The shaft spins a vacuum chuck that holds a 200 mm wafer, and brings the vacuum up to it. Heights are from the top of the plate that its spin unit hangs from, with the chuck lowered.

- Two 6003 bearings (bore 17, width 10) have their lower faces at 38 and -54. A 50 N spring preloads them by pulling the shaft down; an M17 x 1 lock nut sits under the lower one.
- Two lip seals for a 15 mm shaft lie at -78 to -71 and -99 to -92. Vacuum enters between them at -85.
- A coupling of 14 mm bore grips from -144 to -128.
- The chuck rests at 58. Its bore is 12 mm up to 67, then narrows to 10 mm from 70 up to 77, with an M4 set screw at 63. The joint must be airtight.
- 6,000 rpm, 3.8 N m peak; solvent and alkaline developer may splash.
- 60 a year.

Seal lips at 15 mm and 6,000 rpm rub at 4.7 m/s, so they need a hard, smooth land that doesn't rust. I choose 440C, turned, with the land from -104 to -62 induction-hardened to 58 HRC and ground along with the bearing seats.

Below the upper bearing nothing is thicker than its seat, so bearings, nut and seals all go on from below. A 21 mm collar above the upper bearing takes the preload. Between the seats the shaft is 16.9 mm, so the upper bearing slides along it freely.

A 4 mm bore runs from the top down to a 3 mm cross hole at -85, between the seals. The upper seal's lip slides over this hole on its way up, and sharp edges would cut it: both mouths are rounded to 0.5 mm, and are polished before the seals go on. An O-ring groove lies in the 10 mm nose, above the set screw's hole, whose edge would otherwise cut the ring during fitting. The set screw bears on a flat.

Peak torque gives 16 x 3,800 / (π x 12³) = 11 MPa in the 12 mm neck, before the flat is counted.

The part in build123d (millimetres):

```python
"""Spindle shaft. The land that the two vacuum seals run on is hardened to 58 HRC and ground."""

from build123d import *

BEARINGS = {"626": (6, 19, 6), "608": (8, 22, 7), "6000": (10, 26, 8), "6003": (17, 35, 10)}
JOURNAL_FIT = 0.006  # on a ground bearing seat, k5
CHUCK_TOP = 86
CHUCK_SEAT = 58
CHUCK_SCREW_Z = 63
CHUCK_SEAL_Z = 72
CHUCK_BORES, CHUCK_STEP_Z, CHUCK_SEAL_GROOVE = (12, 10), 67, 7.6  # the O-ring sits in the smaller bore, so that the set screw's hole can't cut it
SPINDLE_BEARINGS_Z = (38, -54)
SPINDLE_PORT_Z = -85
PORT_ROUND = 0.5  # the upper seal's lip slides over the port's mouths; polish them
SEAL_D = 15
SEAL_LAND = (-104, -62)
SHAFT_WAIST = 16.9
CUT = Mode.SUBTRACT
CENTRE = ((0, 0),)


def both(size):
    return -size / 2, size / 2


def across(axis, span):
    """The sketch plane of a feature that spans along axis; its coordinates are the other two, in x, y, z order."""
    return Plane.XZ.offset(-max(span)) if axis == "Y" else (Plane.YZ if axis == "X" else Plane.XY).offset(min(span))


def boss(d, span, at=CENTRE, axis="Z", mode=Mode.ADD):
    with BuildSketch(across(axis, span)) as outline:
        with Locations(*at):
            Circle(d / 2)
    extrude(outline.sketch, abs(span[1] - span[0]), mode=mode)


def holes(d, span, at=CENTRE, axis="Z"):
    boss(d, span, at, axis, CUT)


def pad(size, span, at=CENTRE, axis="Z", r=0, mode=Mode.ADD):
    with BuildSketch(across(axis, span)) as outline:
        with Locations(*at):
            RectangleRounded(*size, r) if r else Rectangle(*size)
    extrude(outline.sketch, abs(span[1] - span[0]), mode=mode)


def block(x, y, z, r=0, mode=Mode.ADD):
    pad((abs(x[1] - x[0]), abs(y[1] - y[0])), z, [(sum(x) / 2, sum(y) / 2)], r=r, mode=mode)


def rounded_outline(plane, corners):
    """A closed sketch through corners (u, v) or (u, v, radius)."""
    with BuildSketch(plane) as outline:
        Polygon(*[corner[:2] for corner in corners], align=None)
        for u, v, radius in (corner for corner in corners if len(corner) == 3):
            fillet(outline.vertices().sort_by_distance((u, v, 0))[0], radius)
    return outline.sketch


def turned(corners, mode=Mode.ADD):
    """A profile of (radius, z) revolved about z."""
    revolve(rounded_outline(Plane.XZ, corners), Axis.Z, mode=mode)


upper, lower = SPINDLE_BEARINGS_Z[0], SPINDLE_BEARINGS_Z[1] + 10
groove, top, seat = (CHUCK_SEAL_Z - 1, CHUCK_SEAL_Z + 1), CHUCK_TOP - 10, (BEARINGS["6003"][0] + JOURNAL_FIT) / 2
neck, nose = (d / 2 - 0.02 for d in CHUCK_BORES)
with BuildPart() as part:
    turned([(0, -144), (7, -144), (7, SEAL_LAND[0] - 2), *[(SEAL_D / 2, z) for z in SEAL_LAND], (8.5, SEAL_LAND[1]), (8.5, lower - 11.5), (7.7, lower - 11.5), (7.7, lower - 10), (seat, lower - 10), (seat, lower),
            (SHAFT_WAIST / 2, lower), (SHAFT_WAIST / 2, upper), (seat, upper), (seat, upper + 10), (10.5, upper + 10), (10.5, upper + 15), (8, upper + 15), (8, CHUCK_SEAT),
            (neck, CHUCK_SEAT), (neck, CHUCK_STEP_Z), (nose, CHUCK_STEP_Z + 1), (nose, groove[0]), *[(CHUCK_SEAL_GROOVE / 2, z) for z in groove], (nose, groove[1]), (nose, top - 1), (nose - 0.6, top), (0, top)])
    block((5.5, 7), both(10), (CHUCK_SCREW_Z - 3, CHUCK_SCREW_Z + 3), mode=CUT)
    holes(4, (SPINDLE_PORT_Z - 3, top))
    holes(3, both(16), [(0, SPINDLE_PORT_Z)], "Y")  # along y, off the seam of the revolved land
    mouths = part.edges().sort_by(Axis.Y)
    fillet([mouths[0], mouths[-1]], PORT_ROUND)

result = part.part
```
